A slotted optical switch gives a susceptor lift its home signal, and it needs a carrier that hangs it below a shelf, with its foot in the plane of the shelf's end face and its fork pointing in under the shelf. From the switch's centre, the shelf offers two M3 threads 16 mm up and 8 mm to each side, and its top edge lies 20.5 mm up; the switch has a 25 × 6.4 mm foot with two holes for M2.5 screws, 19 mm apart, and a 6 mm wide socket on its back that spans from 6 mm below centre to 7.5 mm above. Its plug enters from above on a three-wire lead that flexes with a soft-mounted part, so the lead must be tied down before the plug; plan on 300 a year for a cleanroom at up to 60 °C, with no flaking.

Everything this carrier holds lies in one plane, so a flat plate will do. I laser cut it from 3 mm 6061, drill the holes in a jig, tumble it and anodise it black, a finish that doesn't flake.

The body is 25 mm square, as wide as the switch's foot. The switch's screws go into M2.5 threads in the plate itself, 3 / 0.45 = 6.7 turns deep.

The socket passes through a 7 mm wide notch with 0.5 mm of room on each side. The notch is open at the bottom, because the socket reaches 6 mm below centre and the plate only 4.5 mm.

A T stands on the top edge, above the shelf, where a cable tie can pass behind it. Its neck is 5 mm wide and 7 mm high, and the 10 mm crossbar stops the tie from slipping off. Tumbling rounds the edges that the tie bears on.

The model, in OpenSCAD:

```openscad
// Sensor plate, lying flat: x runs along the shelf's end face and y up.
// The switch's centre is at [sensor_x, sensor_z] = [-18, 112], not at the origin.

$fn = 96;

eps = 0.01;
clear_3 = 3.4;
axis_x = -34.5;
shelf_top = 132.5;
carriage_w = 32;
carriage_side = axis_x + carriage_w / 2;
flag_t = 1;
sensor_x = carriage_side + flag_t / 2;
sensor_z = 112;
sensor_ears = 19;
sensor_plate = 3;
sensor_plate_screws = [for (dx = [-8, 8]) [sensor_x + dx, 128]];
tie_neck = [5, 7];  // a T on the sensor plate takes the last tie before the switch
tie_horns = [10, 3];
plate_size = 25;
socket = [7, 17];
corner_r = 1;

module bore(mouths, d, depth) {
    for (mouth = mouths)
        translate([mouth[0], mouth[1], -eps])
            cylinder(d = d, h = depth + 2 * eps);
}

module blank() {
    translate([sensor_x - plate_size / 2, shelf_top - plate_size])
        square(plate_size);
    translate([sensor_x - tie_neck[0] / 2, shelf_top - eps])
        square([tie_neck[0], tie_neck[1] + 2 * eps]);
    translate([sensor_x - tie_horns[0] / 2, shelf_top + tie_neck[1]])
        square(tie_horns);
}

module outline() {
    difference() {
        // rounds the inner and the outer corners
        offset(r = corner_r)
            offset(r = -2 * corner_r)
                offset(delta = corner_r)
                    blank();
        // the switch's socket passes here
        translate([sensor_x, sensor_z])
            offset(r = corner_r)
                square([socket[0] - 2 * corner_r, socket[1] - 2 * corner_r], center = true);
    }
}

difference() {
    linear_extrude(sensor_plate) outline();
    bore(sensor_plate_screws, clear_3, sensor_plate);
    bore([for (s = [-1, 1]) [sensor_x + s * sensor_ears / 2, sensor_z]], 2.5, sensor_plate);
}
```
